Below the open side of a shuttle's chassis, a sill has to hold the lower edge of the side covers. Taking the floor under the car's middle as datum, it spans between two bulkheads whose inner faces are 420 mm fore and aft. The chassis web's outer face is 329.8 mm from the centreline and the covers' inner face 497 mm. M10 cover bolts arrive 133 mm above the floor, at 135 and 405 mm to each side of the middle. A 12 mm supply cable runs lengthwise at a height of 128 mm, 440 mm from the centreline, and a control box hangs with its underside at 150 mm. The load is the covers' weight and an occasional foot, 500 N. Conditions are indoor and dusty, and the yearly quantity is 80.

An angle does both jobs: its upright leg holds the cover and its flat leg passes under the cable as a tray. I laser-cut and fold it from 4.76 mm S355 and weld it between the bulkheads, 840 mm long.

The flat leg lies 112 mm above the floor and is 95 mm wide. Its upper face, at 117 mm, stays 5 mm below the cable. The upright leg ends at 146 mm, 4 mm under the control box, and has four holes for M10 weld nuts, so the covers can be bolted from outside. These holes start only 3 mm above the bend, and folding would pull them out of round. So I leave them out of the laser cutting and drill them to 12.5 mm after folding.

A tongue 88 mm wide runs from the middle of the flat leg to the chassis web. It cuts the free length from 840 to 376 mm. Even without the tongue, a 500 N foot at mid-length would give 105 N·m on about 1500 mm³, or 70 MPa. The rest of the gap beside the web stays open, so dirt can drop out.

CAD program (build123d, mm):

```python
"""Sill."""

from build123d import *

T2 = 1.9
T3 = 3.04
T5 = 4.76
T6 = 6.35
T10 = 9.53
BEND_R = {T2: T2, T3: T3, T5: T5, T6: 9, T10: 15}  # inside
S355_BEND_R = 7  # in T5
WELD_NUT_HOLE = 12.5  # DIN 929 M10
SIDE_Y = 500
WEB_Y = 325
WEB_OUT = WEB_Y + T5
LIP_Y = SIDE_Y - T3
BULKHEAD_X = 420
SILL_Y, SILL_Z, SILL_TOP, SILL_TIE_W = 402, 112, 146, 88
PANEL_BOLT_XS, PANEL_BOLT_ZS = [270 * k - 675 for k in range(6)], (342, 133)
Z = Vector(0, 0, 1)


def outline(*points):
    """A face through corners (u, v), or (u, v, radius) where a corner is rounded."""
    with BuildSketch(mode=Mode.PRIVATE) as sketch:
        with BuildLine():
            Polyline(*[p[:2] for p in points], close=True)
        make_face()
        for u, v, radius in [p for p in points if len(p) == 3]:
            fillet(sketch.vertices().sort_by_distance((u, v, 0))[0], radius)
    face = sketch.sketch.face()
    return face if face.normal_at().Z > 0 else -face


def folded(t, *points, r=None):
    """The section of a sheet with square bends. The metal lies left of the points."""
    r = r or BEND_R[t]
    ways = [(Vector(b) - Vector(a)).normalized() for a, b in zip(points, points[1:])]
    lefts = [Z.cross(way) * t for way in ways]
    one, other = [points[0]], [tuple(Vector(points[0]) + lefts[0])[:2]]
    for k, p in enumerate(points[1:-1]):
        outside = ways[k].cross(ways[k + 1]).Z > 0
        one.append((*p, r + t if outside else r))
        other.append((*tuple(Vector(p) + lefts[k] + lefts[k + 1])[:2], r if outside else r + t))
    return outline(*one, points[-1], tuple(Vector(points[-1]) + lefts[-1])[:2], *reversed(other))


def block(xs, ys, zs, mode=Mode.ADD):
    with Locations((sum(xs) / 2, sum(ys) / 2, sum(zs) / 2)):
        Box(abs(xs[1] - xs[0]), abs(ys[1] - ys[0]), abs(zs[1] - zs[0]), mode=mode)


def rounds(axis, places, d, span, mode=Mode.ADD):
    """Cylinders along "x", "y" or "z" over span, at places given by the other two coordinates."""
    middle = sum(span) / 2
    with Locations(*[{"x": (middle, a, b), "y": (a, middle, b), "z": (a, b, middle)}[axis] for a, b in places]):
        Cylinder(d / 2, abs(span[1] - span[0]), rotation={"x": (0, 90, 0), "y": (90, 0, 0), "z": (0, 0, 0)}[axis], mode=mode)


def holes(axis, places, d, span):
    rounds(axis, places, d, span, Mode.SUBTRACT)


with BuildPart() as sill:
    extrude(Plane.YZ * folded(T5, (SILL_Y, SILL_Z), (LIP_Y, SILL_Z), (LIP_Y, SILL_TOP), r=S355_BEND_R), BULKHEAD_X, both=True)
    block((-SILL_TIE_W / 2, SILL_TIE_W / 2), (WEB_OUT, SILL_Y), (SILL_Z, SILL_Z + T5))
    holes("y", [(x, PANEL_BOLT_ZS[1]) for x in PANEL_BOLT_XS[1:-1]], WELD_NUT_HOLE, (LIP_Y - T5, LIP_Y))

result = sill.part
```
